Under a spraying drone hangs a liquid tank that is weighed in flight. Two posts in the hub stop it swinging sideways, but they must leave it free to move up and down. Design that post.

Measure downward from the underside of the hub's upper plate. That plate has a 5.5 mm hole for an M5 screw from above. The lower plate lies from 79 to 82 mm down and has a reamed 22 mm hole on the same axis; the post goes in through it from below. On the tank is a plate whose top is 186.5 mm down. A 6 mm pin with a tapered tip stands on it, up to 173 mm.

At worst the tank pushes sideways on the pin with 370 N. The tank is lifted into place blind, so the pin has to find its way in. Post and tank must never touch end on. Wet, with some spray. 200 a year.

The post is a lever. The pin pushes at its foot, the lower plate is the pivot, and the screw holds the top. The bending moment peaks at the lower plate: 370 N x 97 mm = 36 N m, or 34 MPa at 22 mm diameter. It falls toward both ends, so the post tapers to 14 mm there. That saves mass, and the slim top is easy to guide up through the hole.

It is turned from 6061 bar, 182.5 mm long. Round the lower plate a straight land of 40 mm, 0.05 mm smaller than the hole, takes the side load without rattle. The foot ends 4 mm above the tank's plate. Its bore is 6.5 mm wide and 14 mm deep, so the pin slides freely and stops 4.5 mm short of the end. A 2 mm bevel at the mouth catches the pin during the blind lift. The top has an M5 thread 11 mm deep.

The model, in FreeCAD:

```python
"""Stay post, as it stands in the aircraft: z runs up, and the underside of the upper plate, from which the brief measures down, lies at z = 1001 (ROOF_Z)."""

import FreeCAD as App
import Part
from FreeCAD import Vector

FLOOR_Z = 922
ROOF_Z = 1001
TANK_HALF = 290
TANK_LEVELS = [(413, 62), (489, 248), (645, TANK_HALF), (812, TANK_HALF)]  # height, half width
TANK_TOP = TANK_LEVELS[-1][0]
STAY_T = 2.5
POST_D, POST_PLAY, POST_END_D, POST_GAP, POST_BORE, POST_BORE_L, POST_TAPPED = 22, 0.05, 14, 4, 6.5, 14, 11
PITCH = {3: 0.5, 4: 0.7, 5: 0.8, 6: 1, 8: 1.25}
TAP_DRILL = {3: 2.5, 4: 3.3, 5: 4.2, 6: 5, 8: 6.8}
UP, DOWN = Vector(0, 0, 1), Vector(0, 0, -1)


def spun(profile):
    """Revolves a profile of (diameter, position along the axis) about z."""
    corners = [Vector(d / 2, 0, at) for d, at in profile]
    face = Part.Face(Part.makePolygon(corners + corners[:1]))
    return face.revolve(Vector(0, 0, 0), UP, 360)


def holes(shape, d, depth, *mouths, way=DOWN):
    return shape.cut([Part.makeCylinder(d / 2, depth, mouth, way) for mouth in mouths])


def tapped(shape, d, depth, *mouths, way=DOWN):
    """Blind threads, drilled three pitches deeper."""
    shape = holes(shape, d, depth, *mouths, way=way)
    return holes(shape, TAP_DRILL[d], depth + 3 * PITCH[d], *mouths, way=way)


POST_FOOT = TANK_TOP + STAY_T + POST_GAP
POST_OUTSIDE = [(POST_END_D, POST_FOOT), (POST_D - POST_PLAY, FLOOR_Z - 30), (POST_D - POST_PLAY, FLOOR_Z + 10), (POST_END_D, ROOF_Z)]  # thickest where it bears in the lower plate
POST_MOUTH = 2

post = spun([(0, POST_FOOT + POST_BORE_L), (POST_BORE, POST_FOOT + POST_BORE_L), (POST_BORE, POST_FOOT + POST_MOUTH), (POST_BORE + 2 * POST_MOUTH, POST_FOOT), *POST_OUTSIDE, (0, ROOF_Z)])
post = tapped(post, 5, POST_TAPPED, Vector(0, 0, ROOF_Z))

result = post
Part.show(result)
```
